A robot's cable trunk comes down past the elbow at a distance from the casting and has to be clamped there.

- Clamp: a saddle with a 48 mm bore. It needs a flat vertical seat 86 mm wide and 20 high, with two M5 screws 73 mm apart. The cables run vertically, 27 mm in front of the seat.
- The cables' centre line must stand 229 mm out from the flat vertical face of the elbow's aluminium web.
- That face isn't opposite the clamp: it lies to one side. Its lower edge slopes and is rounded, and 90 mm below the clamp's middle the flat begins about 105 mm to the side of the cable line.
- The robot's lower arm turns between the web and the clamp. It takes up the space out to 167 mm from the web's face, and down to 20 mm below the clamp's middle.
- Weight and swing of the trunk: allow 200 N, up or down.
- It is fitted after the web is painted and must unbolt.
- Yearly need: 300.

One bent sheet bridges the gap: a flange on the web, a level deck outward and sideways, and an upright tab for the saddle. It is laser-cut S235, bent and powder coated.

The load acts 229 mm out, so the bend at the web sees 200 × 0.229 = 46 N m. The flange is 86 mm wide; in 6 mm sheet that gives 46,000 / (86 × 36 / 6) = 89 MPa. The load also acts 148 mm to the side of the flange's middle, and twists the sheet there with 30 N m. That adds a shear of 3 × 30,000 / (86 × 36) = 29 MPa, and together they make √(89² + 3 × 29²) = 102 MPa. Across the two 9 mm screw holes only 68 mm of the flange is left, and the 46 N m gives 113 MPa. Both are under half the yield point of 235 MPa, low enough for a load that comes and goes. In 4 mm the bend would see 230 MPa, practically the yield point.

The flange hangs 62 mm down the web, just inside its sloping edge, and has two M8 screws 50 mm apart. The deck runs out at a slant, so that it covers the sideways offset without a separate arm.

The tab is 96 mm wide and 46 high, and holds the saddle 30 mm above the deck, clear of the bend. The lower arm then passes at least 10 mm above the deck and 29 mm inside the tab. The saddle's M5 threads are cut in its 6 mm, so no nuts are needed.

CAD program (build123d, mm):

```python
"""Elbow bracket. The origin lies on the axis of the robot's elbow, with z up and y outward from the web.
The web's face is at y = 90, the cable line at x = 45 and y = 319, and the clamp's middle at z = -150."""

import math
from typing import NamedTuple
from build123d import *

CEILING = 2171  # height of the face by which the robot hangs
SHOULDER_OUT, SHOULDER_DROP = 305, 630  # axis 1 to axis 2
ARM_LENGTH, ARM_LEAN = 1170, 15  # axis 2 to axis 3, and its lean to the rear
PITCH = {3: 0.5, 4: 0.7, 5: 0.8, 6: 1, 8: 1.25, 10: 1.5, 12: 1.75, 16: 2, 20: 2.5}
CLEARANCE = {3: 3.4, 4: 4.5, 5: 5.5, 6: 6.6, 8: 9, 10: 11, 12: 13.5, 16: 17.5, 20: 22}
COUNTERBORE = {5: 10, 6: 11, 8: 15, 10: 18, 12: 20, 16: 26}
SPOT_FACE, SPOT_RUN_OUT = 2, 4  # depth of a screw's seat in a cast face, and how far above that face it is cleared
X, Y, Z = Vector(1, 0, 0), Vector(0, 1, 0), Vector(0, 0, 1)


def sin(angle):
    return math.sin(math.radians(angle))


def cos(angle):
    return math.cos(math.radians(angle))


def facing(way, *origin, x_dir=None):
    """A place whose z points along way."""
    return Location(Plane(origin, x_dir or (Y if abs(way.X) > 0.9 else X), way))


def point(frame, *xyz):
    return (frame * Pos(*xyz)).position


BASE = Pos(0, 0, CEILING)  # the middle of that face
SHOULDER = BASE * Pos(-SHOULDER_OUT, 0, -SHOULDER_DROP)
ARM = SHOULDER * facing(Y, 0, 0, 0, x_dir=Vector(sin(ARM_LEAN), 0, -cos(ARM_LEAN)))  # x along the arm, y forward, z along axis 2
ELBOW = Pos(point(ARM, ARM_LENGTH, 0, 0))


def outline(corners):
    """A face in XY from corners (u, v) or (u, v, radius); a negative radius is the leg of a chamfer."""
    spots, stops, edges = [Vector(c[0], c[1]) for c in corners], [], []
    for k, corner in enumerate(corners):
        at = spots[k]
        back, on = (spots[k - 1] - at).normalized(), (spots[(k + 1) % len(spots)] - at).normalized()
        radius, half = corner[2] if len(corner) > 2 else 0, math.radians(back.get_angle(on)) / 2
        leg = radius / math.tan(half) if radius > 0 else -radius
        crown = [at + (back + on).normalized() * (radius / math.sin(half) - radius)] if radius > 0 else []
        stops.append((at + back * leg, *crown, at + on * leg) if radius else (at,))
    for k, stop in enumerate(stops):
        if len(stop) > 1:
            edges.append(Edge.make_three_point_arc(*stop) if len(stop) == 3 else Edge.make_line(*stop))
        if (stop[-1] - stops[(k + 1) % len(stops)][0]).length > 1e-6:
            edges.append(Edge.make_line(stop[-1], stops[(k + 1) % len(stops)][0]))
    return Face(Wire(edges))


def prism(axis, corners, start, end, edge=0):
    """An outline drawn out along "x" (corners are y, z), "y" (x, z) or "z" (x, y); edge rounds both its rims."""
    plane, way = {"x": (Plane.YZ, X), "y": (Plane.XZ, Y), "z": (Plane.XY, Z)}[axis]
    solid = Solid.extrude(outline(corners).moved(Pos(way * start) * Location(plane)), way * (end - start))
    rims = [e for e in solid.edges() if abs((e.position_at(0) - e.position_at(1)).dot(way)) < 1e-6]
    return solid.fillet(edge, rims) if edge else solid


def pocket(axis, corners, start, end, edge=0, at=Location()):
    add(prism(axis, corners, start, end, edge).moved(at), mode=Mode.SUBTRACT)


def rod(d, start, end, at=Location()):
    return Solid.make_cylinder(d / 2, abs(end - start)).moved(at * Pos(0, 0, min(start, end)))


class Hole(NamedTuple):
    """A hole that goes down the z of its place. kind: drill, flat (a flat floor), ream or tap."""
    place: Location
    d: float
    depth: float
    kind: str = "drill"
    through: bool = True
    pitch: float = 0


class Screws(NamedTuple):
    """A set of screws: the places under their heads, and how much they clamp, with the washer's thickness if they have one."""
    d: int
    length: int
    grip: float
    places: list
    washer: float = 0

    @property
    def name(self):
        return f"Screw M{self.d}x{self.length}"

    def at(self, frame):
        return self._replace(places=[frame * p for p in self.places])

    def clear(self):
        return [Hole(p, CLEARANCE[self.d], self.grip) for p in self.places]

    def sunk(self, depth, d=0):
        return [Hole(p * Pos(0, 0, depth), d or COUNTERBORE[self.d], depth, "flat", False) for p in self.places] + self.clear()

    def spotted(self, d):
        depth = SPOT_FACE + SPOT_RUN_OUT
        return [Hole(p * Pos(0, 0, depth - self.washer), d, depth, "flat", False) for p in self.places] + self.clear()

    def tapped(self, through=0):
        depth = through or math.ceil(self.length - self.grip + 3.5 * PITCH[self.d])
        return [Hole(p * Pos(0, 0, -self.grip), self.d, depth, "tap", bool(through), PITCH[self.d]) for p in self.places]


def within(frame, features):
    """Holes or seats as a piece that stands at frame sees them."""
    return [f._replace(place=frame.inverse() * f.place) for f in features]


def drill(holes):
    for kind in ("flat", "drill", "tap", "ream"):
        if cutters := [rod(h.d, -h.depth - 0.2 * h.through, 0.2, h.place) for h in holes if h.kind == kind]:
            add(cutters, mode=Mode.SUBTRACT)


class Sheet(NamedTuple):
    """Bent sheet, given by the sharp corners (x, y, z[, radius]) of its outer faces. The first face looks outward;
    each further one begins with the edge on which it hangs from an earlier one."""
    thickness: float
    outward: Vector
    faces: list
    holes: list = ()
    windows: list = ()  # in the first face: a place on it, and corners


class Panel(NamedTuple):
    """A flat of a bent sheet, and the bend that leads to it."""
    corners: list
    normal: Vector
    parent: int = -1
    start: Vector = None
    axis: Vector = None
    angle: float = 0


def panels(sheet):
    """The flats of a sheet, cut back to where their bends of one thickness's radius begin."""
    def cut_back(corners, at, inward):
        kept = []
        for (a, radius), (b, _) in zip(corners, corners[1:] + corners[:1]):
            depth_a, depth_b = (a - at).dot(inward), (b - at).dot(inward)
            kept += [(a, radius)] * (depth_a > 0) + ([(a + (b - a) * (depth_a / (depth_a - depth_b)), 0)] if depth_a * depth_b < 0 else [])
        return kept

    faces = [[(Vector(*c[:3]), c[3] if len(c) > 3 else 0) for c in face] for face in sheet.faces]
    middles = [sum((c for c, _ in face), Vector()) / len(face) for face in faces]
    out = [Panel(faces[0], sheet.outward)]
    for face, middle in zip(faces[1:], middles[1:]):
        a, b = face[0][0], face[1][0]
        k = next(i for i, p in enumerate(out) if max(abs((c - middles[i]).dot(p.normal)) for c in (a, b)) < 0.01)
        edge, normal = (b - a).normalized(), out[k].normal
        away, onward = ((v - edge * v.dot(edge)).normalized() for v in (a - middles[k], middle - a))
        angle = math.degrees(math.atan2(-onward.dot(normal), onward.dot(away)))
        setback = sheet.thickness * (2 if angle > 0 else 1) * math.tan(math.radians(abs(angle)) / 2)
        out[k] = out[k]._replace(corners=cut_back(out[k].corners, a - away * setback, -away))
        out.append(Panel(cut_back(face, a + onward * setback, onward), normal * cos(angle) + away * sin(angle), k, a - away * setback, normal.cross(away), angle))
    return out


def bend_span(flats, panel):
    """The two ends of the line on its parent at which a panel's bend begins."""
    spans = []
    for flat in (flats[panel.parent], panel):
        off = [(c - panel.start).cross(panel.axis).length for c, _ in flat.corners]
        spans.append([(c - panel.start).dot(panel.axis) for (c, _), o in zip(flat.corners, off) if o < min(off) + 0.01])
    return panel.start + panel.axis * max(map(min, spans)), panel.start + panel.axis * min(map(max, spans))


def fold(sheet):
    flats, t = panels(sheet), sheet.thickness
    for panel in flats:
        plane = Plane(panel.corners[0][0], z_dir=panel.normal)
        face = outline([(*tuple(plane.to_local_coords(c))[:2], radius) for c, radius in panel.corners])
        if panel.parent >= 0:
            (a, b), normal = bend_span(flats, panel), flats[panel.parent].normal
            pivot = Axis(a - normal * 2 * t, panel.axis) if panel.angle > 0 else Axis(a + normal * t, -panel.axis)
            add(Solid.revolve(Face(Wire.make_polygon([a, b, b - normal * t, a - normal * t])), abs(panel.angle), pivot))
        add(Solid.extrude(face.moved(Location(plane)), panel.normal * -t))
    drill(sheet.holes)
    for place, corners in sheet.windows:
        pocket("z", corners, -t - 1, 1, at=place)


def flat(axis, level, corners):
    """Corners of a sheet's face that lies square to an axis."""
    k = "xyz".index(axis)
    return [(*c[:k], level, *c[k:]) for c in corners]


def lid_screws(way, level_, spots, grip, d=6, length=12):
    """Screws whose heads lie on a face square to an axis."""
    k = [abs(v) for v in way].index(1)
    return Screws(d, length, grip, [facing(way, *s[:k], level_, *s[k:]) for s in spots])


SADDLES = {"Harness saddle": 54, "Trunk saddle": 48, "Turret saddle": 27, "Forearm saddle": 21, "Wrist saddle": 17}
SADDLE_BAND = (2, 20)
SADDLE_EAR = (12.5, 19)


def saddle_screws(name, seat=Location()):
    return lid_screws(Z, SADDLE_BAND[0], [(0, side * (SADDLES[name] / 2 + SADDLE_EAR[0])) for side in (-1, 1)], SADDLE_BAND[0], 5, 10).at(seat)


ELBOW_WEB_Y = (55, 90)
BRACKET = 6  # thickness
BRACKET_SCREWS = lid_screws(Y, ELBOW_WEB_Y[1] + BRACKET, [(-130, -225), (-80, -225)], BRACKET, 8, 20).at(ELBOW)
BRACKET_TOP, BRACKET_TAB, BRACKET_MIDDLE = -180, 292, 45  # z of its deck; y of the tab that carries a saddle, and x of that
ELBOW_SADDLE = ELBOW * facing(Y, BRACKET_MIDDLE, BRACKET_TAB, BRACKET_TOP + 30, x_dir=-Z)
TAB_ENDS, TAB_BACK = (BRACKET_MIDDLE - 48, BRACKET_MIDDLE + 48), BRACKET_TAB - BRACKET
ELBOW_BRACKET = Sheet(BRACKET, Z, [flat("z", BRACKET_TOP, [(-146, ELBOW_WEB_Y[1]), (-10, ELBOW_WEB_Y[1]), (-10, 190, 20), (TAB_ENDS[1], 240, 20), (TAB_ENDS[1], TAB_BACK), (TAB_ENDS[0], TAB_BACK), (TAB_ENDS[0], 262, 6), (-146, 205, 20)]),
                             flat("y", ELBOW_WEB_Y[1], [(-146, BRACKET_TOP), (-60, BRACKET_TOP), (-60, -242, 6), (-146, -242, 6)]),
                             flat("y", TAB_BACK, [(TAB_ENDS[0], BRACKET_TOP), (TAB_ENDS[1], BRACKET_TOP), (TAB_ENDS[1], BRACKET_TOP + 46, 6), (TAB_ENDS[0], BRACKET_TOP + 46, 6)])],
                      within(ELBOW, [*BRACKET_SCREWS.clear(), *saddle_screws("Trunk saddle", ELBOW_SADDLE).tapped(BRACKET)]))
sheet = ELBOW_BRACKET

with BuildPart() as piece:
    fold(sheet)

result = piece.part
```
